A laboratory instrument 780 mm wide and 500 mm deep needs a lid over its mechanics and circuit boards that sheds spills and comes off for repair. From the front left corner (x right, y rear), the side frames offer M4 threads at x 8 and 772, y 130 and 440; a front shield with its hinges needs the space from x 25.3 to 474.7 back to y 62, to its right a display housing that is open at the back stands against the lid's front edge, and a filling shaft for small plastic parts, 50 x 168 mm from x 712 and y 234, ends 3 mm under the lid and must stay open to a loose cap. The rear wall's outer face is at y 499 and its top 2 mm below the frames, and 400 lids a year are wanted.

At this size and number, laser-cut sheet with one bend beats any tool. I use 1 mm galvanised steel, powder coated to stand wiping.

The sheet covers the full 780 x 500 mm. A notch from x 24 to 476 runs back to y 64 and leaves 2 mm behind the hinges. Beside the shield it leaves 1.3 mm. The lid can shift by 0.25 mm on its screws, so with a notch from x 25 to 475, which leaves only 0.3 mm, the shield might rub as it opens. The filling opening is 46 x 164 mm, 2 mm inside the shaft's edge on each side, so parts that are poured in can't fall beside the shaft.

The rear edge turns down 15 mm below the frames and laps 13 mm over the rear wall. Water that runs off the back then falls outside. The lip also stiffens that edge. It stands 0.5 mm clear of the wall, and so reaches back to y 500.5: flush with the sheet's 500 mm it would touch the wall, with no room for the paint on both.

With plain edges, the front and the filling opening wouldn't shed spills. Water that runs forward would drip off the notch's edges into the instrument, and off the edge to the right of the notch into the display housing. At the filling opening it would creep under the loose cap into the shaft. So an aluminium angle of 10 x 10 x 1 mm lies on top along these edges and all round the opening, its upright leg at the edge. It is mitred, bonded with sealant after the sheet is painted, and sealed at its corners. Water then leaves over the back and the sides. The cap rests on the upright leg, 10 mm above the sheet.

Four M4 screws along the sides hold the lid, and there are no other holes over the boards.

The weak spot is the span. A flat 1 mm sheet over some 760 mm sags and drums, and its front edge has no lip, only the bonded angle, which the notch interrupts. It is a cover, and nothing may be stored on it.

The model below shows the sheet and the bonded angle as one body.

The part in build123d (millimetres):

```python
"""Top cover. x and y count from the instrument's front left corner, and z from the bench, 492 below the sheet's top."""

from dataclasses import dataclass
from build123d import *

RIGHT = (1, 0, 0)
REAR = (0, 1, 0)
UP = (0, 0, 1)
CUT = Mode.SUBTRACT
ON_BASE = (Align.CENTER, Align.CENTER, Align.MIN)
CLEARANCE = {2: 2.4, 2.9: 3.4, 3: 3.4, 4: 4.5, 5: 5.5, 6: 6.6}  # hole for each screw size


def at(x=0, y=0, z=0, up=UP, along=None):
    """A place whose z axis points along up, and whose x axis points along along."""
    return Plane((x, y, z), x_dir=along or (REAR if abs(up[0]) > 0.9 else RIGHT), z_dir=up).location


def grid(xs, ys, zs=(0,)):
    return [(x, y, z) for x in xs for y in ys for z in zs]


def across(axis, level):
    """The sketch plane across an axis: it shows (y, z) for x, (x, z) for y and (x, y) for z."""
    return {"x": Plane.YZ.offset(level), "y": Plane.XZ.offset(-level), "z": Plane.XY.offset(level)}[axis]


ALONG = {"x": RIGHT, "y": REAR, "z": UP}


def rounds(places, d, z0, z1, mode=Mode.ADD):
    """A cylinder from z0 to z1 along the z axis of each place."""
    with Locations(*[(p if isinstance(p, Location) else at(*p)) * Pos(0, 0, min(z0, z1)) for p in places]):
        Cylinder(d / 2, abs(z1 - z0), align=ON_BASE, mode=mode)


def bores(places, d, z0, z1):
    rounds(places, d, z0, z1, CUT)


def outline(points, plane=Plane.XY):
    """A sketch through corners (u, v) or (u, v, radius)."""
    with BuildSketch(plane) as sketch:
        Polygon(*[p[:2] for p in points], align=None)
        for p in points:
            if len(p) > 2 and p[2]:
                fillet(sketch.vertices().sort_by_distance((p[0], p[1], 0))[0], p[2])
    return sketch.sketch


def corners(u0, u1, v0, v1, radius=0):
    return [(u0, v0, radius), (u1, v0, radius), (u1, v1, radius), (u0, v1, radius)]


def prism(axis, start, end, points, mode=Mode.ADD):
    extrude(outline(points, across(axis, start)), end - start, dir=ALONG[axis], mode=mode)


def window(axis, start, end, u0, u1, v0, v1, radius=2):
    prism(axis, start, end, corners(u0, u1, v0, v1, radius), CUT)


def folded(axis, start, end, t, points, radius=None):
    """Bent sheet: points run along one face, and the thickness t lies to their left. The inside radius is t."""
    inner, line = radius or t, [Vector(*p) for p in points]
    ways = [(b - a).normalized() for a, b in zip(line, line[1:])]
    lefts = [Vector(-w.Y, w.X) for w in ways]
    near, far = [points[0]], [tuple(line[0] + lefts[0] * t)[:2]]
    for k in range(1, len(line) - 1):
        to_left = ways[k - 1].cross(ways[k]).Z > 0
        mitre = line[k] + (lefts[k - 1] + lefts[k]) * (t / (1 + lefts[k - 1].dot(lefts[k])))
        near.append((*points[k], inner + t * to_left))
        far.append((mitre.X, mitre.Y, inner + t * (not to_left)))
    prism(axis, start, end, [*near, points[-1], tuple(line[-1] + lefts[-1] * t)[:2], *far[::-1]])


@dataclass
class Screws:
    """A pattern of like screws. Each place lies under a head, and its z axis points to the driver."""
    head: str
    d: float
    length: float
    places: list

    @property
    def name(self):
        return f"{self.head} screw {'' if self.head == 'Tapping' else 'M'}{self.d}x{self.length}"

    def seen_from(self, frame):
        return Screws(self.head, self.d, self.length, [frame * p for p in self.places])


def screws(d, length, up, points, head="Button"):
    return Screws(head, d, length, [at(*p, up=up) for p in points])


def clearance(*patterns):
    for pattern in patterns:
        bores(pattern.places, CLEARANCE[pattern.d], -pattern.length, 0)


WIDTH = 780
DEPTH = 500
TOP = 492
COVER_T = 1
LIP_GAP = 0.5  # between the rear wall and the lip, for the paint on both
ANGLE, ANGLE_T = 10, 1  # the bonded aluminium angle: its legs and its thickness
POST = 24  # the notch's left edge
SHIELD_X, SHIELD_Z = (26, 474), (207, 486)
INNER_X = (18, WIDTH - 18)  # between the side frames
FRAME_TOP = TOP - COVER_T
TOP_COVER_SCREWS = screws(4, 6, UP, grid([8, WIDTH - 8], [130, 440], [TOP]))
FILL_X = (712, INNER_X[1])
FILL_Y = (234, 402)
HINGE_AXIS = (42, SHIELD_Z[1] + 5.5)
LID_EDGES = (FILL_X[0] + 2, FILL_X[1] - 2, FILL_Y[0] + 2, FILL_Y[1] - 2)

notch, end = HINGE_AXIS[0] + 22, SHIELD_X[1] + 2  # the notch's rear and right edges
x0, x1, y0, y1 = LID_EDGES
with BuildPart() as cover:
    folded("x", 17, WIDTH - 17, COVER_T, [(DEPTH + LIP_GAP, TOP - 16), (DEPTH + LIP_GAP, TOP), (DEPTH - 20, TOP)])
    prism("z", FRAME_TOP, TOP, [(0, 0, 3), (POST, 0), (POST, notch, 2), (end, notch, 2), (end, 0.5), (WIDTH, 0.5), (WIDTH, DEPTH, 3), (WIDTH - 15, DEPTH), (WIDTH - 15, DEPTH - 4), (15, DEPTH - 4), (15, DEPTH), (0, DEPTH, 3)])
    window("z", FRAME_TOP, TOP, *LID_EDGES, 4)
    clearance(TOP_COVER_SCREWS)
    for wide, high in ((ANGLE, ANGLE_T), (ANGLE_T, ANGLE)):  # the angle's flat leg, and its upright leg at the edge
        prism("z", TOP, TOP + high, [(POST, 0), (POST, notch), (end, notch), (end, 0.5), (WIDTH, 0.5), (WIDTH, 0.5 + wide), (end + wide, 0.5 + wide), (end + wide, notch + wide), (POST - wide, notch + wide), (POST - wide, 0)])
        prism("z", TOP, TOP + high, corners(x0 - wide, x1 + wide, y0 - wide, y1 + wide))
    window("z", TOP, TOP + ANGLE, *LID_EDGES, 0)  # the angle leaves the filling opening free

result = cover.part
```
